This hollow spindle carries and turns the upright post of an autosampler arm, 300 a year, with 0.75 N m of torque and a 17 N m tipping moment when the raised arm snags as it travels (58 N, 295 mm up). With z = 0 at the sled's top face on the turn axis, it runs in two bearings of 20 mm bore at z = -7 to 0 and -48 to -41 with a spacer between their inner rings, and below them carries a pulley (20 mm bore, flat 9 mm off the axis) to z = -59 and a 6 mm M20 x 1 lock nut. The post's 17.6 mm end stands at z = 0 and has a 4 mm radial hole at z = 3.5; a 6.35 mm screw turns inside, driven by a 13 mm coupling that reaches z = -39; acid may drip through a 24 mm deck slot at z = 8 to 20, and a V-ring for a 36 mm shaft, 6 mm high, runs on the sled.

All but the pulley's flat and the M4 hole lies on one axis, so the hub is turned from 6061, and those two are milled and drilled afterwards. It is powder coated only on the flange's top and rim and on the outside above them. A coat of 0.06 to 0.1 mm would fill the post's socket, which has 0.06 mm to spare all round, and jam the pulley and the threads, so these are masked along with the bearing seats and their shoulder.

The post stands in a socket 17.72 mm across and 69 mm deep, nearly four diameters, which holds it upright within 0.1 degree. The hub stays 20 mm outside and passes the slot with 2 mm at each side. That leaves a 1.14 mm wall; just above the flange it sees 17000 / 301 = 56 MPa, a fifth of the yield of 6061-T6, even if the post inside carries nothing.

A 36 mm flange is shoulder, seal seat and umbrella in one. It covers the upper bearing, carries the V-ring and gives depth for an M4 screw that keys the post.

An 8 mm hole lets the lift screw through and leaves a ledge for the post's end. From below, a 15 mm bore, 34 mm deep, clears the coupling by 1 mm all round. Between the bearing seats the outside is 0.3 mm smaller in diameter, so the upper bearing, which goes on from the hub's lower end, slides over it easily.

The part in CadQuery (millimetres):

```python
"""Post hub. The hollow spindle of the turn axis. Its flange is an umbrella over the bearing and carries a V-ring, and its top is the post's foot.
The origin is on the axis at the hub's lower end, 66 under the sled's top face."""

import cadquery as cq

LEAD_IN = 0.5
SLED_H = 48
SLED_Z = 82
BIG_BEARING = (20, 32, 7)
SLED_TOP = SLED_Z + SLED_H
HUB_Z, HUB_TOP, HUB_D, HUB_FLAT, UMBRELLA_D, UMBRELLA_H, RING_D = 64, 199, 20, 9, 36, 6.5, 23
HUB_COUPLING_ROOM, HUB_WAY, KEY_Z = (15, 34), 8, 133.5
POST_END_D = 17.6

HUB_H, HUB_SHOULDER = HUB_TOP - HUB_Z, SLED_TOP - HUB_Z
HUB_FLAT_L = SLED_Z - HUB_Z + 0.3
HUB_WAIST = (SLED_Z - HUB_Z + BIG_BEARING[2] + 1, HUB_SHOULDER - BIG_BEARING[2] - 1)
HUB_THREAD, HUB_GROOVE = 6, 2  # M20 x 1 for a KM4 lock nut

r, waist, top = HUB_D / 2, HUB_D / 2 - 0.15, HUB_SHOULDER
lower, upper = HUB_WAIST

# The section of the round piece, as (radius, height) corners.
hub = (
    cq.Workplane("XZ")
    .polyline([
        (0, 0), (r - 0.7, 0), (r, 0.7), (r, HUB_THREAD),
        (r - 0.8, HUB_THREAD), (r - 0.8, HUB_THREAD + HUB_GROOVE), (r, HUB_THREAD + HUB_GROOVE),
        (r, lower), (waist, lower + 0.5), (waist, upper - 0.5), (r, upper), (r, top),
        (RING_D / 2, top), (RING_D / 2, top + 0.5),
        (UMBRELLA_D / 2, top + 0.5), (UMBRELLA_D / 2, top + UMBRELLA_H - 0.5),
        (UMBRELLA_D / 2 - 0.5, top + UMBRELLA_H), (r, top + UMBRELLA_H),
        (r, HUB_H), (0, HUB_H),
    ])
    .close()
    .revolve(360, (0, 0, 0), (0, 1, 0))
)

# The post's seat and the way through, from the top.
hub = hub.faces(">Z").workplane().cboreHole(HUB_WAY, POST_END_D + 0.12, HUB_H - top)
hub = hub.faces(">Z").edges(cq.selectors.RadiusNthSelector(0)).chamfer(0.3)

# The coupling's room, from below.
hub = hub.faces("<Z").workplane().hole(*HUB_COUPLING_ROOM)
hub = hub.faces("<Z").edges(cq.selectors.RadiusNthSelector(0)).chamfer(LEAD_IN)

# The flat at the lower end.
flat = cq.Workplane("XY").box(r - HUB_FLAT, 2 * r, HUB_FLAT_L, centered=False).translate((HUB_FLAT, -r, 0))

# The key's hole, through the umbrella into the post's seat.
key = (
    cq.Workplane("YZ", origin=(-UMBRELLA_D / 2, 0, KEY_Z - HUB_Z))
    .circle(4 / 2)
    .extrude(UMBRELLA_D / 2 - 6)
)

result = hub.cut(flat).cut(key)
```
